This housing holds a wafer grinder's spindle above its slide. Positions run back from its front face.

- Axis: level, 120 mm above the slide.
- Bearings: two pairs, each 68 mm outside and 30 mm long. The front pair locates the shaft, 4 to 34 mm back. The rear pair, 175 to 205 mm back, must float.
- A 48 mm spacer turns between the pairs.
- Caps 104 mm across close both ends, with M5 screws on an 86 mm circle: six in front, four behind. The rear cap is hollow, 69 mm wide and 17 mm deep, and doesn't touch the bearings. The front cap clamps a splash shield of 96.3 mm bore against the housing.
- Slide: six M8 threads, 62 mm to each side, at 20, 102 and 184 mm; between them, 8 mm dowels at 61 mm (left, seen from the front) and 143 mm (right).
- Thrust is 1400 N, at up to 2040 rpm. Wafers must be flat within 3 µm.

40 a year.

Stiffness decides this part, so it is one iron casting: a 104 mm barrel on a pedestal. GJL-300 damps vibration, and sand casting round a core suits 40 a year. The mould parts along the axis, and the pedestal's ends lean 2° so that the pattern draws.

The barrel matches the caps. It leaves 18 mm of wall round the bearings, with the M5 holes in its middle, and a rim for the shield.

The front seat ends in a shoulder 34 mm back, which takes the thrust. The rear seat is 33 mm deep for 30 mm of bearings, so they can slide forward; backward, where a warm shaft pushes them, the hollow cap leaves them room. Between them the bore is 58 mm, 5 mm clear of the spacer.

The foot is 148 mm wide, so a key reaches its screws past the barrel. Thrust tips the housing with 1400 x 0.12 = 168 N m, or about 360 N on the most loaded screw. Seats and shoulder are ground after boring.

The part in build123d (millimetres):

```python
"""Wheel housing."""

import math
from build123d import *

WAY_Z = 920
WAY_H = 30
TABLE_T = 30
TABLE_Z = WAY_Z + WAY_H
TABLE_TOP = TABLE_Z + TABLE_T
AXIS_Z = 1100
BEARING_OD = 68
BEARING_B = 15
CORE_D = 58
COLLAR_S = -4
NOSE_PAIR_S = COLLAR_S - BEARING_B
NOSE_SEAT, REAR_SEAT = BEARING_B - NOSE_PAIR_S, 2 * BEARING_B + 3
QUILL_D = 104
CAP_PCD = 86
WHEEL_HEAD_L = 205
HEAD_FOOT_W, HEAD_FOOT_T, HEAD_FOOT_END, HEAD_WAIST, HEAD_BLEND, SPOT_D, DRAFT = 148, 20, 16, 44, 14, 16, 2
HEAD_END_BLEND, HEAD_END_ARC = 4, 45
WHEEL_HEAD_BOLTS, WHEEL_HEAD_DOWELS = [(u, s) for u in (-62, 62) for s in (-20, -102, -184)], [(-62, -61), (62, -143)]
DOWEL_D = 8
RIGHT = (1, 0, 0)
REAR = (0, 1, 0)
UP = (0, 0, 1)
CUT = Mode.SUBTRACT


def sin(degrees):
    return math.sin(math.radians(degrees))


def cos(degrees):
    return math.cos(math.radians(degrees))


def tan(degrees):
    return math.tan(math.radians(degrees))


def facing(x, y, z, way):
    """A place whose z axis points along way; where that is square to z, its y axis points along +z."""
    across = Vector(UP).cross(Vector(way))
    return Plane(origin=(x, y, z), x_dir=across if across.length else RIGHT, z_dir=way).location


def circle_of(d, n, start=0):
    return [(d / 2 * cos(start + 360 * k / n), d / 2 * sin(start + 360 * k / n)) for k in range(n)]


def boss(d, z0, z1, at=((0, 0),), mode=Mode.ADD):
    with Locations(*[(x, y, (z0 + z1) / 2) for x, y in at]):
        Cylinder(d / 2, abs(z1 - z0), mode=mode)


def bore(d, z0, z1, at=((0, 0),)):
    boss(d, z0, z1, at, CUT)


def drill(d, depth, mouths, out):
    """Holes into a face that looks along out."""
    with Locations(*[facing(*mouth, out) for mouth in mouths]):
        bore(d, 0, -depth)


def turned(profile, mode=Mode.ADD):
    """Revolves a closed profile of (diameter, z) about z."""
    revolve(Face(Wire.make_polygon([(d / 2, 0, z) for d, z in profile])), Axis.Z, mode=mode)


def run(path, t=0, shift=0):
    """Lines and arcs along corners (u, v) or (u, v, radius), shift to their left. In sheet of thickness t a plain corner is a bend of inner radius t."""
    points = [Vector(*corner[:2]) for corner in path]
    ways = [(b - a).normalized() for a, b in zip(points, points[1:])]
    aside = [Vector(-way.Y, way.X) * shift for way in ways]
    edges, last = [], points[0] + aside[0]
    for k, corner in enumerate(path[1:-1]):
        turn = math.atan2(ways[k].cross(ways[k + 1]).Z, ways[k].dot(ways[k + 1]))
        radius = corner[2] if len(corner) > 2 else 2 * t if turn > 0 else t
        reach = radius * math.tan(abs(turn) / 2)
        start, end = points[k + 1] - ways[k] * reach + aside[k], points[k + 1] + ways[k + 1] * reach + aside[k + 1]
        edges.append(Edge.make_line(last, start))
        if radius:
            edges.append(Edge.make_tangent_arc(start, ways[k], end))
        last = end
    return [*edges, Edge.make_line(last, points[-1] + aside[-1])]


def outline(path):
    """A closed flat shape; its first corner is sharp."""
    return Face(Wire(run([*path, path[0]])))


def drafted_plan(half, z0, z1):
    """The plan of a casting that is parted on x = 0: both ends lean in from there."""
    lean = half * tan(DRAFT)
    return outline([(0, z0), (half, z0 + lean), (half, z1 - lean), (0, z1), (-half, z1 - lean), (-half, z0 + lean)])


def housing_casting(length, height, bolts):
    """A barrel along -z on a waisted pedestal; the sole lies at y = -height."""
    foot0, foot1 = min(s for u, s in bolts) - HEAD_FOOT_END, max(s for u, s in bolts) + HEAD_FOOT_END
    half, waist, toe = HEAD_FOOT_W / 2, HEAD_WAIST / 2, HEAD_FOOT_T + 1.5 - height
    heel = toe + (half - waist) * tan(DRAFT)
    with BuildPart() as housing:
        with BuildSketch(Plane.XY.offset(foot0)) as section:
            Circle(QUILL_D / 2)
            add(outline([(-half, -height), (half, -height), (half, toe, 3), (waist, heel, HEAD_BLEND), (waist, 0), (-waist, 0), (-waist, heel, HEAD_BLEND), (-half, toe, 3)]))
            fillet([corner for corner in section.vertices() if abs(abs(corner.X) - waist) < 0.01 and corner.Y > -QUILL_D / 2], HEAD_BLEND)
        extrude(amount=foot1 - foot0)
        with BuildSketch(Plane.XZ):
            add(drafted_plan(half + 1, foot0, foot1))
        extrude(amount=height, both=True, mode=Mode.INTERSECT)
        boss(QUILL_D, 0, -length)
        for z, way in ((foot0 + 1, -1), (foot1 - 1, 1)):  # the pedestal's ends blend into the barrel
            root, rim = QUILL_D / 2, QUILL_D / 2 + HEAD_END_BLEND + 0.5
            with BuildSketch(Plane.XZ.rotated((0, 0, -90 - HEAD_END_ARC / 2))):
                add(outline([(root - 1, z - way), (rim, z - way), (rim, z), (root, z, HEAD_END_BLEND), *[(r, z + way * (rim - root)) for r in (root, root - 1)]]))
            revolve(axis=Axis.Z, revolution_arc=HEAD_END_ARC)
    return housing.part


length = WHEEL_HEAD_L
height = AXIS_Z - TABLE_TOP
bolts = WHEEL_HEAD_BOLTS
dowels = WHEEL_HEAD_DOWELS

seat = HEAD_FOOT_T - height
with BuildPart() as housing:
    add(housing_casting(length, height, bolts))
    turned([(0, 0), (BEARING_OD + 2, 0), (BEARING_OD, -1), (BEARING_OD, -NOSE_SEAT), (CORE_D, -NOSE_SEAT),  # the nose pair takes the thrust, the rear pair floats
            (CORE_D, REAR_SEAT - length), (BEARING_OD, REAR_SEAT - length), (BEARING_OD, 1 - length), (BEARING_OD + 2, -length), (0, -length)], CUT)
    bore(5, 0, -14, circle_of(CAP_PCD, 6))
    bore(5, -length, 14 - length, circle_of(CAP_PCD, 4, 45))
    drill(SPOT_D, 4, [(u, seat + 4, s) for u, s in bolts], REAR)
    drill(9, HEAD_FOOT_T, [(u, seat, s) for u, s in bolts], REAR)
    drill(DOWEL_D + 0.02, HEAD_FOOT_T + 4, [(u, seat + 4, s) for u, s in dowels], REAR)  # F7

result = housing.part
```
